Main member of a gait trainer's left lower leg, from the knee drive to the length guide. 100 a year.

Datum: knee axis; x down the leg, y rearward, z outward from the inner face.

- Knee bearing 76 x 8, inner end at z = 6; 72 mm seal inside it. Drive flange, 90 mm, at z = 21: six M3 on an 83 mm circle, the first 30 degrees from x.
- The upper link turns against z = 0, to radius 45.
- Stop pin: 6 mm, at radius 43.5, 51.5 degrees forward of x.
- Servo: M3 at x = 86, y = ±23. Board, 76 x 52: M3 on 67 x 43 about x = 156.
- Guide, 90 x 66, on the inner face: M5 on 78 x 52 about x = 330.
- Shin support: M5 at x = 160 and 200, y = -36.
- Shell flanks: y = ±50 at x = 48, ±31.6 at x = 378; M3 at x = 58 and 298, z = 17.
- Knee torque: 92 N m peak.

The link is bearing housing, electronics tray and beam in one, so I mill it from 25 mm 7075 plate, down to 21 mm. Its edges taper to lie against the shell.

The head is 45 mm in radius and bored 76 mm, which leaves a 7 mm wall for the M3 threads. It flares into the flanks early, so the stop pin sits in full metal. At peak torque the pin takes 92 / 0.0435 = 2,100 N. There is only this side's pin hole, so the stop can't be assembled reversed. Round the head the inner face is relieved 2 mm, clear of the upper link.

A bay with a 6 mm floor holds servo and board. Its front rim stays wide for the shin support's screws. Below it a second pocket goes down to a 3 mm web to save swinging weight, and narrows to 36 mm at the guide, so that the four M5 have the full thickness.

Two set-ups do both faces, and the edge threads are drilled in a jig. Hard anodising protects the face that the guided slider rubs on.

CAD program (build123d, mm):

```python
"""Left shank link."""

import math
from build123d import *

LEFT = 1
PITCH = {3: 0.5, 4: 0.7, 5: 0.8, 6: 1.0, 8: 1.25, 10: 1.5}  # ISO metric coarse
STOP_PRESS = 5.98
RING_SEAT = 76
SKIN = 2.5  # wall of the plastic covers
BOARD_EDGE = 4.5
SHANK = 455
KNEE_STOPS = (0, 103)
HEAD_R = 45
LINK_T, LINK_FLOOR, LINK_WEB, LINK_RIM, LINK_RELIEF = 21, 6, 3, 11, (58, 2)
GUIDE = (90, 66, 15)
GUIDE_SCREWS = (78, 52)
SHELL_RIM = 12
SHELL_HALF = 55.5
SHELL_TAPER = 0.056
SHELL_DRAFT = 1.5
SHELL_SCREW_Z = 17
SHANK_LINK = dict(length=SHANK, travel=(-40, 60), stop=sum(KNEE_STOPS) / 2, end=378, clip=(206, 0), guide=330, screws=(58, 298), mounts=[(x, -36) for x in (160, 200)],
                  crown=[(-40, 87), (38, 87.5), (116, 84.5), (194, 78.5), (272, 70.5), (350, 61), (428, 49)],
                  top=[(-10, 11), (-12, 54, 40), (-33, 80, 15), (-34, 92)], bottom=[(385, 11), (422, 36, 40), (425, 92)])
LINK_BAY, MOUNT_RIM = (54, 202), 28.5
SERVO_X = 86
SERVO_SCREWS = 46
JOINT_BOARD = (76, 52)
JOINT_BOARD_X = 156
HOUSING_PCD = 83
RING_Z = 6
SEAL_D = (65, 72)
STOP_R = 43.5
UP = (0, 0, 1)
DOWN = (0, 0, -1)
CUT = Mode.SUBTRACT
ON_BASE = (Align.CENTER, Align.CENTER, Align.MIN)


def grid(dx, dy, at=(0, 0)):
    return [(at[0] + x * dx / 2, at[1] + y * dy / 2) for x in (-1, 1) for y in (-1, 1)]


def circle_of(pcd, count, start=0):
    turns = [math.radians(start + 360 * k / count) for k in range(count)]
    return [(pcd / 2 * math.cos(a), pcd / 2 * math.sin(a)) for a in turns]


def level(points, z):
    return [(x, y, z) for x, y in points]


def runs(path, closed=False):
    """The straights (start, end) and arcs (start, middle, end) of a path whose corners (x, y, radius) are rounded."""
    points, spans = [Vector(*p[:2]) for p in path], []
    for k, (p, corner) in enumerate(zip(points, path)):
        if len(corner) < 3:
            spans.append((p,))
            continue
        a, b = (points[k - 1] - p).normalized(), (points[(k + 1) % len(points)] - p).normalized()
        half, r = math.acos(a.dot(b)) / 2, corner[2]
        spans.append((p + a * (r / math.tan(half)), p + (a + b).normalized() * (r / math.sin(half) - r), p + b * (r / math.tan(half))))
    out = []
    for span, after in zip(spans, spans[1:] + spans[:closed]):
        out += [span] * (len(span) == 3) + [(span[-1], after[0])]
    return out


def outline(path, plane=Plane.XY):
    """A closed sketch through corners (x, y) or (x, y, radius)."""
    with BuildSketch(plane) as sketch:
        with BuildLine():
            for run in runs(path, closed=True):
                ThreePointArc(*run) if len(run) == 3 else Line(*run)
        make_face()
    return sketch.sketch


def chamfered(profile):
    """A turned profile with its chamfers (r, z, size) drawn out."""
    out = []
    for k, corner in enumerate(profile):
        p = Vector(*corner[:2])
        ends = [p + (Vector(*profile[n % len(profile)][:2]) - p).normalized() * corner[2] for n in (k - 1, k + 1)] if len(corner) > 2 else [p]
        out += [(q.X, q.Y) for q in ends]
    return out


def turn(profile, mode=Mode.ADD):
    """Revolves a profile (r, z) about Z."""
    revolve(outline(chamfered(profile), Plane.XZ), Axis.Z, mode=mode)


def block(xs, ys, zs, mode=Mode.ADD):
    with Locations((sum(xs) / 2, sum(ys) / 2, sum(zs) / 2)):
        Box(abs(xs[1] - xs[0]), abs(ys[1] - ys[0]), abs(zs[1] - zs[0]), mode=mode)


def rods(points, way, d, length, mode=Mode.ADD):
    with Locations(*[Plane(p, z_dir=way) for p in points]):
        Cylinder(d / 2, length, align=ON_BASE, mode=mode)


def holes(points, way, d, depth):
    rods(points, way, d, depth, CUT)


def drilled(points, way, d, depth):
    """Blind holes that end in a drill's point."""
    holes(points, way, d, depth)
    with Locations(*[Plane(Vector(p) + Vector(way) * depth, z_dir=way) for p in points]):
        Cone(d / 2, 0, 0.3 * d, align=ON_BASE, mode=CUT)


def tapped(points, way, size, depth):
    """Blind threads, drilled three pitches deeper."""
    drilled(points, way, round(size - PITCH[size], 1), depth + 3 * PITCH[size])
    holes(points, way, size, depth)


def board_holes(size, at=(0, 0)):
    return grid(size[0] - 2 * BOARD_EDGE, size[1] - 2 * BOARD_EDGE, at)


def shell_half(x):
    """Half the depth of a leg shell at its rim."""
    return SHELL_HALF - SHELL_TAPER * x


def link_half(x):
    """A link's edge lies against the inside of its shell."""
    return shell_half(x) - SKIN - (LINK_T - SHELL_RIM) * math.tan(math.radians(SHELL_DRAFT))


def edge_way(side):
    """Outward from a link's tapered edge."""
    return Vector(SHELL_TAPER, side, 0).normalized()


def servo_screws():
    return [(SERVO_X, y * SERVO_SCREWS / 2) for y in (-1, 1)]


def stop_pin(sizes, side=LEFT):
    """A link has the one hole of its own side, so that the stop cannot be built the wrong way round."""
    return circle_of(2 * STOP_R, 1, -side * sizes["stop"])[0]


def link(sizes):
    """A left link: +y is its rear."""
    end, mounted = sizes["end"], math.copysign(1, sizes["mounts"][0][1])
    with BuildPart() as piece:
        with BuildSketch():
            Circle(HEAD_R)
            tangent = math.atan2(link_half(48), 48) + math.acos(HEAD_R / math.hypot(48, link_half(48)))
            edge = [(HEAD_R * math.cos(tangent), HEAD_R * math.sin(tangent)), (48, link_half(48), 20), (end, link_half(end), 8)]
            add(outline(edge + [(x, -y, *r) for x, y, *r in edge[::-1]]))
        extrude(amount=LINK_T)
        block((-HEAD_R, LINK_RELIEF[0]), (-SHELL_HALF, SHELL_HALF), (0, LINK_RELIEF[1]), CUT)
        turn([(0, 0), (SEAL_D[1] / 2, 0), (SEAL_D[1] / 2, RING_Z), (RING_SEAT / 2, RING_Z), (RING_SEAT / 2, LINK_T - 0.5), (RING_SEAT / 2 + 0.5, LINK_T), (0, LINK_T)], CUT)
        tapped(level(circle_of(HOUSING_PCD, 6, 30), LINK_T), DOWN, 3, 8)
        drilled([(*stop_pin(sizes), LINK_RELIEF[1])], UP, STOP_PRESS, 14.5)
        bay = [(x, mounted * MOUNT_RIM, 8) for x in LINK_BAY] + [(x, mounted * (LINK_RIM - link_half(x)), 8) for x in LINK_BAY[::-1]]  # holds the electronics
        extrude(outline(bay, Plane.XY.offset(LINK_FLOOR)), LINK_T, dir=UP, mode=CUT)
        holes(level(servo_screws() + board_holes(JOINT_BOARD, (JOINT_BOARD_X, 0)), 0), UP, 3, LINK_FLOOR)
        holes(level(grid(*GUIDE_SCREWS, (sizes["guide"], 0)) + sizes["mounts"], 0), UP, 5, LINK_T)
        for way in (-1, 1):
            tapped([(x, way * link_half(x), SHELL_SCREW_Z) for x in sizes["screws"]], -edge_way(way), 3, 6.5)
    return piece.part


start, narrow = LINK_BAY[1] + 8, SHANK_LINK["guide"] - GUIDE[0] / 2
edge = [*[(x, link_half(x) - LINK_RIM, 8) for x in (start, narrow - 14)], (narrow, 18, 8), (SHANK_LINK["end"] - 8, 18, 8)]
with BuildPart() as piece:
    add(link(SHANK_LINK))
    extrude(outline(edge + [(x, -y, r) for x, y, r in edge[::-1]], Plane.XY.offset(LINK_WEB)), LINK_T, dir=UP, mode=CUT)

result = piece.part
```
